This is the fixed foot of a large robot arm. Datum: the mounting face and the swing axis.

- Floor: eight M20 bolts at ±270/±320 and ±320/±270 mm.
- Swing reducer: its fixed side, 330 mm across, sits 110 mm up, held by twelve M16 screws from below on a 270 mm circle. Its case, 432 mm across, turns from 127 mm up.
- A cable sleeve's flange, 98 × 6 mm, is clamped under the reducer; cables rise through its 72 mm bore.
- Connector plate: 356 × 138 mm, upright, 468 mm behind the axis. Cables run from it to the sleeve, shut in from conducting dust.
- Stop lever: 36 mm wide, pivots 385 mm behind the axis and 166 mm up on an M16 screw. Hold it at 28° each side against 37 kN.

The arm brings 20 kN m of overturning and 10 kN m of swing torque. 400 a year.

One piece has to be a stiff stand, a cable box and a stop. A cored sand casting in ductile iron gives all three, and 400 a year carries the pattern.

The load comes down a round neck with a wall of about 22 mm into a foot 42 mm thick. The underside is relieved 7 to 9 mm along both centre lines, so the foot bears at its four corners and not on its middle. The deck is 30 mm thick where the reducer's screws bear. Swing torque asks each for 10,000 / (0.135 × 12) = 6.2 kN of grip.

Behind the neck the casting narrows from 454 to about 400 mm and runs on as the cable box, with walls of about 16 to 30 mm and a window for the connectors. A ledge 12 mm up takes a flat cover from below, and a cast prong holds the harness.

Two abutments stand on the box, 62 mm either side of the centre line. They meet the lever at 28°. Only the seats, bores and holes are machined.

CAD program (CadQuery, mm):

```python
"""Base."""

import math
import cadquery as cq


def polar(r, angle, centre=(0, 0)):
    return centre[0] + r * math.cos(math.radians(angle)), centre[1] + r * math.sin(math.radians(angle))


def grouped(middles, count, step):
    return tuple(middle + step * (k - (count - 1) / 2) for middle in middles for k in range(count))


def circle(d, angles, centre=(0, 0)):
    return [polar(d / 2, angle, centre) for angle in angles]


def grid(us, vs):
    return [(u, v) for u in us for v in vs]


def rectangle(u0, u1, v0, v1, r=0):
    return [(u0, v0, r), (u1, v0, r), (u1, v1, r), (u0, v1, r)]


def both_sides(half):
    return half + [(u, -v, *r) for u, v, *r in reversed(half)]


def spot(axis, level, u=0, v=0):
    return {"x": (level, u, v), "y": (u, level, v), "z": (u, v, level)}[axis]


PITCH = {6: 1, 8: 1.25, 12: 1.75}  # ISO 261, coarse
CLEAR = {16: 17.5, 20: 22}  # ISO 273, medium
LEAD_IN = 0.5
SPOT_FACE = 2
PILOT_PLAY = 0.08
CARRIER_D, CARRIER_CIRCLE, CARRIER_ANGLES = 330, 270, grouped((0, 120, 240), 4, 16)  # hollow cycloidal reducer 4000 N m
FOOT_BOLTS = [(270, 320), (320, 270)]
FOOT_T, NECK_R, NECK_TOP, DECK_BOTTOM, DECK_TOP, BOX_END, BOX_HALF, BOX_TOP = 42, 227, 125, 80, 110, 468, 188, 160
NECK = both_sides([(-NECK_R, NECK_R, NECK_R - 2), (46, NECK_R, NECK_R - 2), (112, BOX_HALF + 12, 120), (BOX_END + 20, BOX_HALF + 12)])
FOOT = both_sides([(-284, 85, 130), (-345, 195, 40), (-345, 305, 25), (-285, 365, 25), (-190, 365, 30), (-75, 310, 250), (75, 310, 250), (195, 365, 30), (295, 365, 30), (BOX_END + 20, 250)])
SLEEVE_D = 80
SLEEVE_FLANGE = 98
SLEEVE_FLANGE_T = 6
SADDLE_X, SADDLE_TOP = 270, 34
LEVER_PIVOT = 385
LEVER_SEAT = 166
ABUTMENT_Y = 62
ABUTMENT_X, ABUTMENT_TOP = (296, 352), 188
BOTTOM_SEAT, BOTTOM_R, BOTTOM_HALF = 12, 230, 194  # a cover closes the cable box from below
BOTTOM = both_sides([(-BOTTOM_R, BOTTOM_R, BOTTOM_R - 2), (50, BOTTOM_R, BOTTOM_R - 2), (129, BOTTOM_HALF, 60), (BOX_END - 1, BOTTOM_HALF, 8)])
PANEL_WINDOW = rectangle(-157, 157, 30, 132, 8)

# holes: axis, level of the mouth, level of the floor, points, diameter
FOOT_HOLES = ("z", FOOT_T, 0, [(i * x, j * y) for x, y in FOOT_BOLTS for i, j in grid((-1, 1), (-1, 1))], CLEAR[20])
FOOT_PIN_HOLES = ("z", FOOT_T, 0, grid((-230, 230), (-320, -252, 252, 320)), 12)  # for a user's locating pins
FOOT_THREADS = ("z", FOOT_T, FOOT_T - 20, grid((400, 436), (-256, 256)), 12)
BOX_SCREW_HOLE = ("z", BOX_TOP, BOX_TOP - 10, [(366, -48)], 6)
BOTTOM_HOLES = ("z", BOTTOM_SEAT, BOTTOM_SEAT + 10, circle(436, range(90, 271, 45)) + grid((150, 300, 456), (-183, 183)) + grid((456,), (-61, 61)), 6)
DECK_HOLES = ("z", DECK_TOP, DECK_BOTTOM, circle(CARRIER_CIRCLE, CARRIER_ANGLES), CLEAR[16])
DECK_SPOT_FACES = ("z", DECK_BOTTOM - SPOT_FACE, DECK_BOTTOM, circle(CARRIER_CIRCLE, CARRIER_ANGLES), 26)
LEVER_HOLE = ("z", LEVER_SEAT, LEVER_SEAT - 22, [(LEVER_PIVOT, 0)], 16)
PANEL_HOLES = ("x", BOX_END, BOX_END - 12, grid((-166, -2, 166), (21, 141)), 6)
BASE_EARTH = ("x", BOX_END, BOX_END - 14, [(215, 31)], 8)  # on bare metal


def across(axis, level):
    return cq.Workplane({"x": "YZ", "y": "XZ", "z": "XY"}[axis], origin=spot(axis, level))


def figure(sketch, corners):
    """A closed outline through corners of (u, v, radius)."""
    for k, (u, v, *radius) in enumerate(corners):
        r = radius[0] if radius else 0
        corner = cq.Vector(u, v)
        back = (cq.Vector(*corners[k - 1][:2]) - corner).normalized()
        ahead = (cq.Vector(*corners[(k + 1) % len(corners)][:2]) - corner).normalized()
        half = back.getAngle(ahead) / 2
        start = corner + back * (r / math.tan(half))
        sketch = sketch.lineTo(start.x, start.y) if k else sketch.moveTo(start.x, start.y)
        if r:
            middle = corner + (back + ahead).normalized() * (r / math.sin(half) - r)
            end = corner + ahead * (r / math.tan(half))
            sketch = sketch.threePointArc((middle.x, middle.y), (end.x, end.y))
    return sketch.close()


def prism(axis, a, b, corners, draft=0, edge=0):
    """A figure extruded from level a to level b, narrowing by its draft, with its edges at b rounded."""
    solid = figure(across(axis, a), corners).extrude(a - b if axis == "y" else b - a, taper=draft)
    if edge:
        way = cq.Vector(*spot(axis, math.copysign(1, b - a)))
        solid = solid.faces(cq.selectors.DirectionMinMaxSelector(way)).edges().fillet(edge)
    return solid


def blend(body, radius, point):
    """Rounds the chain of edges that passes nearest to this point."""
    target = cq.Vertex.makeVertex(*point)
    nearest = min(body.edges().vals(), key=lambda e: e.distance(target))
    return body.newObject([nearest]).fillet(radius)


def turned(profile, at=(0, 0)):
    """A profile of (radius, level) revolved about the vertical axis through at."""
    x, y = polar(1, 93)
    plane = cq.Plane(origin=(*at, 0), xDir=(x, y, 0), normal=(y, -x, 0))
    return figure(cq.Workplane(plane), profile).revolve(360, (0, 0, 0), (0, 1, 0))


def bore(a, b, d, lead_in=0):
    """A round seat from its mouth at a to its floor at b."""
    mouth = [(d / 2 + lead_in, a), (d / 2, a + math.copysign(lead_in, b - a))] if lead_in else [(d / 2, a)]
    return turned([(0, a), *mouth, (d / 2, b), (0, b)])


def drill(axis, a, b, points, d):
    return across(axis, a).pushPoints(points).circle(d / 2).extrude(b - a)


def tap(axis, a, b, points, d):
    """Threaded holes with the deeper drill that goes ahead of the tap."""
    pilot_end = b + math.copysign(2.5 * PITCH[d], b - a)
    return drill(axis, a, b, points, d).union(drill(axis, a, pilot_end, points, d - PITCH[d]))


def base_casting():
    base = prism("z", 0, FOOT_T, FOOT)
    base = base.union(prism("z", FOOT_T, NECK_TOP, NECK, draft=3))
    base = base.union(prism("z", NECK_TOP, BOX_TOP, rectangle(230, BOX_END + 50, -BOX_HALF, BOX_HALF, 30), draft=4, edge=8))
    base = base.cut(prism("x", BOX_END, BOX_END + 60, rectangle(-400, 400, -10, 200)))
    base = blend(base, 48, (0, -NECK_R, FOOT_T))
    base = blend(base, 6, (0, -312, FOOT_T))
    base = blend(base, 4, (0, -NECK_R + 4, NECK_TOP))
    for side in (-1, 1):  # the stop lever's abutments
        near, far = sorted((side * ABUTMENT_Y, side * 160))
        base = base.union(prism("z", BOX_TOP, ABUTMENT_TOP, rectangle(*ABUTMENT_X, near, far, 14), draft=14, edge=4))
        base = blend(base, 8, (ABUTMENT_X[0], side * 100, BOX_TOP))
    base = base.union(turned([(0, BOX_TOP - 2), (25, BOX_TOP - 2), (25, LEVER_SEAT), (0, LEVER_SEAT)], (LEVER_PIVOT, 0)))
    base = base.union(prism("y", 15 - NECK_R, -NECK_R - 4, rectangle(-24, 24, 68, 112, 6), draft=8, edge=2))  # carries the zero mark
    base = base.union(prism("z", BOX_TOP - 2, BOX_TOP + 1, rectangle(426, 458, -20, 100, 3)))  # carries the rating plate
    # hollow underside with the cover's seat, cable box and pockets under the flanks
    base = base.cut(bore(-5, BOTTOM_SEAT + 1, 2 * BOTTOM_R + 18))
    base = base.cut(prism("z", -5, BOTTOM_SEAT + 1, rectangle(0, BOX_END + 5, -BOTTOM_HALF - 9, BOTTOM_HALF + 9)))
    base = base.union(prism("z", BOTTOM_SEAT + 2, BOTTOM_SEAT, BOTTOM))
    base = base.cut(turned([(0, -5), (207, -5), (202, 100, 6), (186, 100, 8), (166, DECK_BOTTOM - SPOT_FACE, 8), (0, DECK_BOTTOM - SPOT_FACE)]))
    base = base.cut(prism("y", -170, 170, [(110, -5), (110, 64, 12), (238, 98, 20), (262, BOX_TOP - 16, 14), (BOX_END - 22, BOX_TOP - 16, 10), (BOX_END - 22, -5)]))
    base = base.cut(prism("z", -5, 99, both_sides([(192, 30, 30), (150, 120, 60), (92, 168, 4), (250, 168, 10)])))
    base = base.cut(prism("x", BOX_END - 30, BOX_END + 5, PANEL_WINDOW))
    base = base.cut(prism("y", -400, 400, [(-192, -5), (-170, 9, 20), (170, 9, 20), (192, -5)]))
    base = base.cut(prism("x", -400, 500, [(-192, -5), (-170, 7, 20), (170, 7, 20), (192, -5)]))
    for side in (-1, 1):
        base = base.cut(prism("y", side * 400, side * (BOTTOM_R + 5), [(-26, 0), (-20, 24, 4), (20, 24, 4), (26, 0)]))
    base = base.union(prism("y", -175, 175, rectangle(SADDLE_X - 42, SADDLE_X - 24, SADDLE_TOP - 12, SADDLE_TOP, 4)))
    base = base.union(prism("x", SADDLE_X - 30, SADDLE_X + 16, rectangle(-6, 6, SADDLE_TOP - 9, SADDLE_TOP - 1, 2), edge=1))  # the harness is tied to this prong
    base = base.cut(bore(NECK_TOP, DECK_TOP, CARRIER_D + PILOT_PLAY, lead_in=LEAD_IN))
    return base.cut(bore(NECK_TOP, 0, SLEEVE_D + 4))


base = base_casting().cut(bore(DECK_TOP, DECK_TOP - SLEEVE_FLANGE_T, SLEEVE_FLANGE, lead_in=LEAD_IN))
for holes in (FOOT_HOLES, DECK_HOLES, DECK_SPOT_FACES, LEVER_HOLE, FOOT_PIN_HOLES):
    base = base.cut(drill(*holes))
for holes in (PANEL_HOLES, BASE_EARTH, FOOT_THREADS, BOX_SCREW_HOLE, BOTTOM_HOLES):
    base = base.cut(tap(*holes))

result = base
```
